Dirty water and litter shoot up a pipe into a robot's recovery tank. A removable strainer on that pipe must keep the litter apart, so staff can tip it out by hand every day.

Origin at the centre of the pipe's open top, x right, y rearward, z up, in mm.

- Pipe: 32 outside, 28 bore, upright.
- A curtain hangs from the tank's cover round the pipe, down to z −5. It reaches x 23 and y ±23 and is open to the left, so the jet goes that way.
- The tank's walls stand at y −30 and x −131. A float moves behind y 44.
- Ribs of the cover lie at z 25.5, loose baffles below z −70.
- 9 l/s of air comes with the water and must get away freely.
- Litter larger than about 3 mm should stay in. The water is dirty and holds detergent.
- 2,000 a year.

The jet turns left, so the box does too: it reaches 100 mm to the left of the pipe and only 27 mm to the right, just past the curtain. It is 58 mm deep from front to back and runs from z −45 to 24. Below the pipe's mouth it holds about 0.2 litres.

Polypropylene resists the detergent and sheds dirt, and injection moulding gives smooth 2 mm walls with 1° of draft for tipping out.

A sleeve in the floor slides over the pipe. Its bore narrows from 33.2 to 32.3 mm, so it goes on easily yet sits straight, and a small inner ledge rests on the pipe's top. The basket's own weight holds it, and it lifts off without a catch.

Eighteen slots, 2.4 × 18 mm, drain the floor to the left of the pipe, where the litter lands. The top is open, so air leaves over the rim even when litter covers the slots. Water can't leave that way: the rim stands 22 mm above the sleeve's top, so with slots in the floor alone, once wet litter seals them, water fills the basket and runs back down the pipe to the floor when the suction stops. The front wall therefore has nine overflow slots to the left of the pipe, 2.4 mm wide and from z −25 to −5. They end 7 mm below the sleeve's top, and about 0.09 litres of litter fit beneath them. They face away from the float, and the water falls through the gap of at least 4.5 mm between them and the tank's wall. They take a side core in the mould.

The part in CadQuery (millimetres):

```python
"""Debris basket."""

import cadquery as cq

PIPE_D = 32

z0, z1, r = -45, 24, PIPE_D / 2

# hangs on the inlet pipe, whose top is its origin
outside = cq.Sketch().rect(127, 58).vertices().fillet(12)
inside = cq.Sketch().rect(123, 54).vertices().fillet(10)
rim = cq.Workplane("XY", origin=(-36.5, 3, z1))
basket = rim.placeSketch(outside).extrude(z0 - z1, taper=1)
basket = basket.cut(rim.placeSketch(inside).extrude(z0 + 2 - z1, taper=1))

socket = (
    cq.Workplane("XZ")
    .polyline([(0, z0), (r + 2.5, z0), (r + 2, 2), (0, 2)])
    .close()
    .revolve(360, (0, 0, 0), (0, 1, 0))
)
bore = (
    cq.Workplane("XZ")
    .polyline([(0, z0), (r + 0.6, z0), (r + 0.15, 0), (r - 2, 0), (r - 2, 2), (0, 2)])
    .close()
    .revolve(360, (0, 0, 0), (0, 1, 0))
)
basket = basket.union(socket).cut(bore)

floor_slots = (
    cq.Workplane("XY", origin=(-60, 3, z0))
    .rarray(7, 22, 9, 2)
    .slot2D(18, 2.4, 90)
    .extrude(2)
)
# overflow slots, below the pipe's mouth
overflow_slots = (
    cq.Workplane("XZ", origin=(-60, -22, -15))
    .rarray(7, 1, 9, 1)
    .slot2D(20, 2.4, 90)
    .extrude(5)
)
basket = basket.cut(floor_slots).cut(overflow_slots)

result = basket
```
